- The chassis of a hand-held desk vacuum, within 90 mm across; 100,000 a year.
- Datum: centre of its lower edge; back is +y.
- Motor: 20.1 × 15.1 × 25 mm, shaft down, face at 8.5, nose 6.15 mm, M2 holes at x ±6. A 45 mm fan turns from 6.0 down; round its hub it is dished to 4.4, out to radius 9, to clear the motor screws' 1.6 mm heads.
- Fan housing: lip radius 37.1, up to 1.2. Three posts end at 6.9, radius 30, bearings 30°, 150°, 270°, with 4.2 mm spigots 1.2 high.
- Dome: edge radius 37.9 at 14.5; 4.5 mm bosses end at 15.5 above the posts; 2 mm screws pass through.
- Main board: 40 × 32 mm, underside at 36.6, holes at x ±16. Takes 30 N down at its centre.
- Charging board: 14 mm wide, 1 mm thick, underside at 10.0, 2.2 mm holes at (±4, 23.3); header posts at (0, 28) stick out 1.7 below. Its socket, 8.94 × 3.26 mm, opens at y 39.4 and takes 50 N forward.
- Cell: 37 × 8 × 20 mm, in front of the motor.
- 100 N down from the dome.

Everything electrical has to stand on one floor that also seals off the fan, so the body is a single ABS moulding: a tapered ring with a 1.6 mm deck across it.

The deck's hole closes round the motor's nose with 0.1 mm to spare. Six small ribs centre the can over its screw holes. Three 7 mm columns pass the dome's 33 N each straight to the posts below, and sockets at both ends locate the neighbours.

Two 28 mm posts lift the main board. They are cored from below against sink marks, and a web beside each supports the board nearer its centre, where the 30 N acts. A 19 mm wall and two end ribs form the cell's bay.

The charging board lies on rails. Two 2 mm pegs, braced by ribs up to the board and heat-staked above it, take the plug's push at 8 MPa in shear. A small well clears the header's posts, and a notch open to the rim lets the socket drop in from above.

CAD program (CadQuery, mm):

```python
"""Body. Origin: the middle of the lower edge. Drawn with its pegs heat-staked over the socket board."""

import math
import cadquery as cq

RIM_D, RIM_WALL, RIM_ROUND = 80, 1.8, 0.8
TAPER = 5  # degrees; cup and body lie on one cone
CUP_H, BAND_H, BODY_H = 16, 5, 16.5
BRISTLE_FREE = 3.5
DOME_SINK = 2
CUP_Z = BRISTLE_FREE
BAND_Z = CUP_Z + CUP_H
BODY_Z = BAND_Z + BAND_H
RIM_Z = BODY_Z + BODY_H
DOME_Z = RIM_Z - DOME_SINK
WALL = 1.6
RIB = 1.2
BODY_EDGE = 1.4  # the body's wall at its lower edge
DRAFT, PIN_DRAFT, LEAD_IN, PLAY = 1, 0.6, 0.4, 0.15
RELIEF = 0.2  # between faces that must not take the screws' clamp from the bosses
MOTOR_D, MOTOR_FLATS, MOTOR_L = 20.1, 15.1, 25
NOSE_D = 6.15
TAIL_H = 2.3
TAIL_GAP = 0.8
MOUNT_X = 6
POCKET_H, POCKET_GAP, POCKET_WALL, GRIP_X, GRIP_H = 9, 0.35, 1.4, 3.5, 6
DECK_Z = 33  # its upper face
SEATS, SEAT_R = 6, 35.6  # ribs under the dome's edge
SCREWS, SCREW_R, SCREW_AT = 3, 30, 30
SCREW_D = 2
PILOT_D = 1.6
CLEAR_D = 2.3
BOSS_D = 4.5
COLUMN_D = 7
SPIGOT_D = 4.2
BOSS_FOOT = 1
BOSS_SINK = 1
POST_X, POST_D, POST_CORE_D, POST_PILOT, WEB_X = 16, 5, 2.8, 6.5, 10.6
CELL_L = 37
CELL_T = 8
TAPE_T = 1
BACK_Y, BACK_H = -9.9, 19  # the wall between cell and motor, to which the cell's broad face is taped
BAY_H, BAY_GAP, BAY_WALL = 12, 0.5, 1.4
CELL_Y = BACK_Y - TAPE_T - CELL_T / 2
PCB_T = 1
MAIN_Z = DECK_Z + MOTOR_L + TAIL_H + TAIL_GAP
PORT_W, PORT_BACK, PORT_R, PEG_AT, PEG_D, RAIL_X = 14, 20.5, 38.45, (4, 23.3), 2, 6.2  # socket board
PEG_HEAD_D, WELL, WELL_DEPTH = 4, (4.6, 3), 1.2  # the pegs' staked heads, and the well under the header's posts
USB_W = 8.94
USB_H = 3.26
USB_L = 6.8
USB_Y = 36
PORT_Z = DOME_Z - RELIEF - USB_H - PCB_T
PORT_SOCKET_AT = (0, 28)
STAKE_HEAD_H = 0.8


def lean(height, angle=DRAFT):
    return height * math.tan(math.radians(angle))


def flank(z):
    """Radius of the outer cone at a height above the desk."""
    return RIM_D / 2 - lean(RIM_Z - RIM_ROUND - z, TAPER)


def at_level(z):
    return cq.Workplane("XY", origin=(0, 0, z))


def cones(places, level, low_r, high_r, height):
    """Upright cones standing on a level at (x, y) places."""
    cone = cq.Solid.makeCone(low_r, high_r, height)
    return cq.Workplane(obj=cq.Compound.makeCompound([cone.moved(cq.Location((x, y, level))) for x, y in places]))


def half_section(points, rounds=()):
    """An outline of (radius, height) points; rounds: (point's index, radius)."""
    outline = cq.Sketch().polygon([*points, points[0]])
    for index, radius in rounds:
        corner = cq.selectors.NearestToPointSelector((*points[index], 0))
        outline = outline.reset().vertices(corner).fillet(radius).reset()
    return outline


def motor_outline(grow=0, level=0):
    radius, half = MOTOR_D / 2 + grow, MOTOR_FLATS / 2 + grow
    x = math.sqrt(radius**2 - half**2)
    return (
        at_level(level)
        .moveTo(-x, -half)
        .lineTo(x, -half)
        .threePointArc((radius, 0), (x, half))
        .lineTo(-x, half)
        .threePointArc((-radius, 0), (-x, -half))
        .close()
    )


def screw_places():
    bearings = [math.radians(SCREW_AT + i * 360 / SCREWS) for i in range(SCREWS)]
    return [(SCREW_R * math.cos(a), SCREW_R * math.sin(a)) for a in bearings]


def peg_places():
    return [(side * PEG_AT[0], PEG_AT[1]) for side in (1, -1)]


def port_notch():
    """The gap for the charging socket, open to the rim, in the body's coordinates."""
    low, half = PORT_Z + PCB_T - RELIEF - BODY_Z, USB_W / 2 + PLAY
    gap = (
        cq.Sketch()
        .polygon([(-half, low), (half, low), (half + lean(BODY_H), low + BODY_H), (-half - lean(BODY_H), low + BODY_H), (-half, low)])
        .vertices("<Y")
        .fillet(USB_H / 2)
        .reset()
    )
    return cq.Workplane("XZ", origin=(0, USB_Y, 0)).placeSketch(gap).extrude(-RIM_D / 2)


def body_shell():
    """The body, with its two pegs ending level with the socket board's top."""
    deck, seat, board, port = DECK_Z - BODY_Z, DOME_Z - RELIEF - BODY_Z, MAIN_Z - BODY_Z, PORT_Z - BODY_Z
    under, skirt, column = deck - WALL, flank(BODY_Z) - BODY_EDGE, DOME_Z + BOSS_FOOT - BODY_Z
    section = half_section(
        [(NOSE_D / 2 + 0.1, under), (skirt - lean(under), under), (skirt, 0), (flank(BODY_Z), 0), (flank(RIM_Z), BODY_H), (flank(RIM_Z) - RIM_WALL, BODY_H),
         (flank(DECK_Z) - RIM_WALL, deck), (NOSE_D / 2 + LEAD_IN, deck), (NOSE_D / 2 + 0.1, deck - LEAD_IN)],
        rounds=[(1, 0.8), (2, 0.3), (3, 0.3), (4, RIM_ROUND), (5, RIM_ROUND), (6, 0.8)],
    )
    body = cq.Workplane("XZ").placeSketch(section).revolve(360, (0, 0, 0), (0, 1, 0))

    # Motor pocket, with six ribs that centre the can over the holes for its two screws
    body = body.union(motor_outline(POCKET_GAP + POCKET_WALL + lean(POCKET_H), deck).extrude(POCKET_H, taper=DRAFT))
    body = body.cut(motor_outline(POCKET_GAP + lean(POCKET_H), deck + POCKET_H).extrude(-POCKET_H, taper=DRAFT))
    grips = [(x, side * (MOTOR_FLATS / 2 + RIB / 2)) for x in (-GRIP_X, GRIP_X) for side in (1, -1)] + [(side * (MOTOR_D + RIB) / 2, 0) for side in (1, -1)]
    body = body.union(at_level(deck).pushPoints(grips).circle(RIB / 2).extrude(GRIP_H))
    body = body.union(cones(grips, deck + GRIP_H, RIB / 2, 0.2, 2))
    body = body.cut(cones([(MOUNT_X, 0), (-MOUNT_X, 0)], under, CLEAR_D / 2 + lean(WALL), CLEAR_D / 2, WALL))

    # Board posts, cored from below; their webs carry the board nearer its centre
    posts = [(POST_X, 0), (-POST_X, 0)]
    webs = [(side * (POST_X + WEB_X) / 2, 0) for side in (1, -1)]
    body = body.union(cones(posts, deck, POST_D / 2 + lean(board - deck, PIN_DRAFT), POST_D / 2, board - deck))
    body = body.union(at_level(deck).pushPoints(webs).rect(POST_X - WEB_X, WALL).extrude(board - deck, taper=PIN_DRAFT))
    brace = -BACK_Y - WALL / 2
    body = body.union(
        at_level(deck).pushPoints([(x, -brace / 2) for x, _ in posts]).rect(BAY_WALL, brace).extrude(BAY_H, taper=PIN_DRAFT)
    )
    cored = board - POST_PILOT - RIB - under
    body = body.cut(cones(posts, under, POST_CORE_D / 2 + lean(cored, PIN_DRAFT), POST_CORE_D / 2, cored))
    body = body.cut(cones(posts, board - POST_PILOT, PILOT_D / 2 + 0.03 - lean(POST_PILOT, PIN_DRAFT), PILOT_D / 2 + 0.03, POST_PILOT))
    body = body.cut(cones(posts, board - 0.3, PILOT_D / 2, SCREW_D / 2 + 0.1, 0.3))

    # Cell bay: the back wall, and a rib at each end
    end = CELL_L / 2 + BAY_GAP
    body = body.union(at_level(deck).center(0, BACK_Y + WALL / 2).rect(2 * (end + WALL), WALL).extrude(BACK_H, taper=PIN_DRAFT))
    body = body.union(
        at_level(deck)
        .pushPoints([(side * (end + BAY_WALL / 2), CELL_Y + TAPE_T) for side in (1, -1)])
        .slot2D(CELL_T + 2 * TAPE_T, BAY_WALL, 90)
        .extrude(BAY_H, taper=PIN_DRAFT)
    )

    # Screw columns: a socket on top for the dome's boss, another below for the shroud's spigot
    screws = screw_places()
    body = body.union(cones(screws, deck, COLUMN_D / 2 + lean(column - deck), COLUMN_D / 2, column + BOSS_SINK - deck))
    body = body.cut(cones(screws, column, BOSS_D / 2 + PLAY, BOSS_D / 2 + 0.3, BOSS_SINK))
    body = body.cut(cones(screws, under, SPIGOT_D / 2 + PLAY, SPIGOT_D / 2, column - WALL - under))
    body = body.cut(at_level(under).pushPoints(screws).circle(CLEAR_D / 2).extrude(column - under))

    # Ribs just under the dome's edge, which catch it in a knock
    body = body.union(
        at_level(deck)
        .polarArray(SEAT_R, 0, 360, SEATS)
        .rect(flank(DECK_Z) - RIM_WALL / 2 - SEAT_R, RIB, centered=(False, True))
        .extrude(seat - deck, taper=DRAFT)
    )

    # Socket board: rails, pegs braced against the plug's push, the well under its header, room for its nose, and the notch
    rail = PORT_R - PORT_BACK - 0.6
    body = body.union(
        at_level(deck).pushPoints([(side * RAIL_X, PORT_BACK + rail / 2) for side in (1, -1)]).rect(RIB, rail).extrude(port - deck)
    )
    body = body.union(at_level(deck).center(0, PEG_AT[1]).rect(2 * RAIL_X, RIB).extrude(port - deck))
    body = body.union(at_level(deck).pushPoints(peg_places()).rect(RIB, 2 * (PEG_AT[1] - PORT_BACK)).extrude(port - deck))
    body = body.union(at_level(deck).pushPoints(peg_places()).circle(PEG_D / 2).extrude(port + PCB_T - deck))
    body = body.union(
        at_level(under).center(*PORT_SOCKET_AT).slot2D(WELL[0] + 2 * RIB, WELL[1] + 2 * RIB).extrude(-WELL_DEPTH, taper=DRAFT)
    )
    body = body.cut(at_level(deck).center(*PORT_SOCKET_AT).slot2D(*WELL).extrude(-WELL_DEPTH, taper=DRAFT))
    room = BODY_H - port + 1
    nose = (
        at_level(port + room)
        .center(0, USB_Y)
        .rect(PORT_W + 2 * PLAY + 2 * lean(room), USB_L + 2 * lean(room))
        .extrude(-room, taper=DRAFT)
        .intersect(cones([(0, 0)], port, PORT_R + PLAY, PORT_R + PLAY + lean(room), room))
    )
    return body.cut(nose).cut(port_notch())


heads = at_level(PORT_Z + PCB_T - BODY_Z).pushPoints(peg_places()).circle(PEG_HEAD_D / 2).extrude(STAKE_HEAD_H)

result = body_shell().union(heads)
```
